This change gear belongs to the train that keeps a hobbing machine's table in step with its hob. Operators lift it on and off by hand when they set another tooth count.
- It turns once for every two turns of a 40-tooth gear of module 3, whose axis is 180 mm away.
- Its shaft seat is 29.98 mm in diameter and 27 mm long, with a key 8 × 7 mm, 22 mm long. A 35 mm shoulder stands behind it, and a 44 mm washer clamps it from the front.
- Measured from the shoulder, a fixed plate lies 4 mm behind and another gear passes 30 mm in front. The floor is 128 mm below the axis.
- It carries 67 N m at about 160 rpm, without an oil bath.
- Its shaft turns 200 times for one turn of the table. Play at the teeth must not show on an 1,100 mm blank.
- 30 a year are needed.

Half the speed of a 40-tooth gear means 80 teeth, and module 3 then gives the 180 mm centres exactly. The outside is 246 mm, which clears the floor by 5 mm. At 28 mm wide the gear stands 1 mm past its seat, so the washer clamps it, and it stays 2 mm from the gear in front.

Strength isn't the limit: 67 / 0.12 = 560 N at the teeth. Wear is, since the gear runs without a bath. I use C45, hobbed and then hardened on the teeth, with the keyway broached and the 30 mm bore ground.

Teeth are cut 0.1 mm thin. If the mate is too, the play is 0.2 mm at 120 mm radius. Through 200:1 this becomes 0.2 / 120 / 200 × 550 = 0.005 mm at the blank's rim.

A solid disc would weigh about 10 kg. Four 48 mm holes take out 1.6 kg and still leave 27 mm of rim under the teeth.

Sharp edges can cut the hands that lift the gear. So the tooth ends, the bore and the four holes have 0.5 mm chamfers on both faces, cut before the teeth are hardened. That leaves 27 mm of full tooth width. The keyway's edges are filed after broaching.

The model, in build123d:

```python
"""Index gear 80."""

import math
from build123d import *

ARBOR_D = 31.75
FEED_WHEEL = (4, 32, 28, 128)
FLANK = math.tan(math.radians(20))
INDEX_MODULE, INDEX_GEARS = 3, (30, 60, 40, 80)  # 20 / N for 80 teeth
GEAR_W = 28
EDGE_BREAK = 0.5  # chamfer on the edges that hands meet
STUB_D = 30
SPUR_BACKLASH = 0.1
WHEEL_SEAT = (60.08, FEED_WHEEL[2] / 2)  # a feed worm wheel is shrunk on it
STUB_SPLINE = (6, 26, 30, 6)
KEYS = {28: (8, 7, 4, 3.3), 30: (8, 7, 4, 3.3), 38: (10, 8, 5, 3.3), 40: (12, 8, 5, 3.3), 60: (18, 11, 7, 4.4), 70: (20, 12, 7.5, 4.9),
        ARBOR_D: (6.35, 6.35, 3.5, 3.1), WHEEL_SEAT[0]: (10, 8, 5, 3.3)}  # DIN 6885: wide, high, deep in shaft and in hub
RUN = 0.06
SLIP = 0.02
X, Y, Z = Vector(1, 0, 0), Vector(0, 1, 0), Vector(0, 0, 1)
CUT = Mode.SUBTRACT


def frame(at=(0, 0, 0), way=Z, across=None):
    """A place at a point, with its z along way."""
    way = Vector(way)
    return Plane(origin=at, z_dir=way, x_dir=across or (Y if abs(way.X) > 0.9 else X - way * way.X)).location


def polar(r, degrees):
    return r * math.cos(math.radians(degrees)), r * math.sin(math.radians(degrees))


def span(half, middle=0):
    return middle - half, middle + half


def block(xs, ys, zs, r=0, along=Axis.Z, mode=Mode.ADD):
    """A box between limits; r rounds its edges along one axis, or all of them."""
    xs, ys, zs = sorted(xs), sorted(ys), sorted(zs)
    box = Solid.make_box(xs[1] - xs[0], ys[1] - ys[0], zs[1] - zs[0], Plane((xs[0], ys[0], zs[0])))
    add(box.fillet(r, box.edges().filter_by(along) if along else box.edges()) if r else box, mode=mode)


def barrel(axis, centres, d, ends, mode=Mode.ADD):
    """Round bosses or bores along an axis; a centre is (y, z), (x, z) or (x, y)."""
    a, b = sorted(ends)
    spots = [{"x": (a, u, v), "y": (u, a, v), "z": (u, v, a)}[axis] for u, v in (centres if isinstance(centres, list) else [centres])]
    add([Solid.make_cylinder(d / 2, b - a, Plane(frame(p, {"x": X, "y": Y, "z": Z}[axis]))) for p in spots], mode=mode)


def keyed_bore(d, ends, play=0):
    barrel("z", (0, 0), d + play, ends, CUT)
    block((0, d / 2 + KEYS[d][3]), span((KEYS[d][0] + SLIP + play) / 2), ends, mode=CUT)


def splines(size, ends, play=0, mode=Mode.ADD, edge=0):
    ribs, root, outside, wide = size
    with BuildSketch(Plane.XY.offset(ends[0])) as section:
        with PolarLocations(outside / 2, ribs):
            Rectangle(outside / 2, wide + play)
        Circle(outside / 2 + 4 * play, mode=Mode.INTERSECT)
        Circle((root + play) / 2)
        if edge:
            chamfer(section.edges().filter_by(GeomType.LINE).vertices().sort_by_distance((0, 0, 0))[-2 * ribs:], edge)
    extrude(section.sketch, ends[1] - ends[0], mode=mode)


def flank(module, teeth, backlash, over=1.0):
    """An involute of 20 degrees from root to tip, as (radius, half the tooth's angle)."""
    pitch_r = module * teeth / 2
    base, root, tip = pitch_r / math.hypot(1, FLANK), pitch_r - 1.25 * module, pitch_r + over * module
    involute = lambda r: math.tan(math.acos(base / r)) - math.acos(base / r)
    low, thick = max(base, root), module * math.pi / 2 - backlash
    half = lambda r: math.degrees(thick / 2 / pitch_r + involute(pitch_r) - involute(r))
    return root, [(r, half(r)) for r in (low + (tip - low) * f for f in (0, 0.1, 0.3, 0.6, 1))]


def toothed(module, teeth, backlash, edge=0):
    """The section of a gear; edge draws in the flanks and tips, as a chamfer does."""
    root, side = flank(module, teeth, backlash + 2 * edge, 1 - edge / module)
    edges, foot = [], side[0][1]
    for a in (360 * k / teeth for k in range(teeth)):
        up, down = [polar(r, a - h) for r, h in side], [polar(r, a + h) for r, h in side[::-1]]
        edges += [Edge.make_spline([Vector(p) for p in up]), Edge.make_three_point_arc(up[-1], polar(side[-1][0], a), down[0]), Edge.make_spline([Vector(p) for p in down]),
                  Edge.make_three_point_arc(polar(root, a + foot), polar(root, a + 180 / teeth), polar(root, a + 360 / teeth - foot))]
        if side[0][0] > root:
            edges += [Edge.make_line(polar(root, a - foot), up[0]), Edge.make_line(down[-1], polar(root, a + foot))]
    return Face(Wire(edges))


def break_mouths(centres, d, ends):
    """Chamfers both mouths of bores along z."""
    add([Solid.make_cone(d / 2 + EDGE_BREAK, d / 2, EDGE_BREAK, Plane(frame((u, v, z), way))) for u, v in centres for z, way in zip(ends, (Z, -Z))], mode=CUT)


module = INDEX_MODULE
teeth = INDEX_GEARS[3]
splined = False

with BuildPart() as gear:
    sections = [(0, EDGE_BREAK), (EDGE_BREAK, 0), (GEAR_W - EDGE_BREAK, 0), (GEAR_W, EDGE_BREAK)]  # z, and how far the teeth are drawn in
    add(Solid.make_loft([toothed(module, teeth, SPUR_BACKLASH, edge).outer_wire().moved(Pos(0, 0, z)) for z, edge in sections], True))
    if splined:
        splines(STUB_SPLINE, (0, GEAR_W), RUN, CUT)
    else:
        keyed_bore(STUB_D, (0, GEAR_W))
        break_mouths([(0, 0)], STUB_D, (0, GEAR_W))  # the keyway's own edges are filed
    if module * teeth >= 180:
        holes, hole_d = [polar(0.27 * module * teeth, 45 + 90 * k) for k in range(4)], 2 * round(0.1 * module * teeth)
        barrel("z", holes, hole_d, (0, GEAR_W), CUT)
        break_mouths(holes, hole_d, (0, GEAR_W))

result = gear.part
```
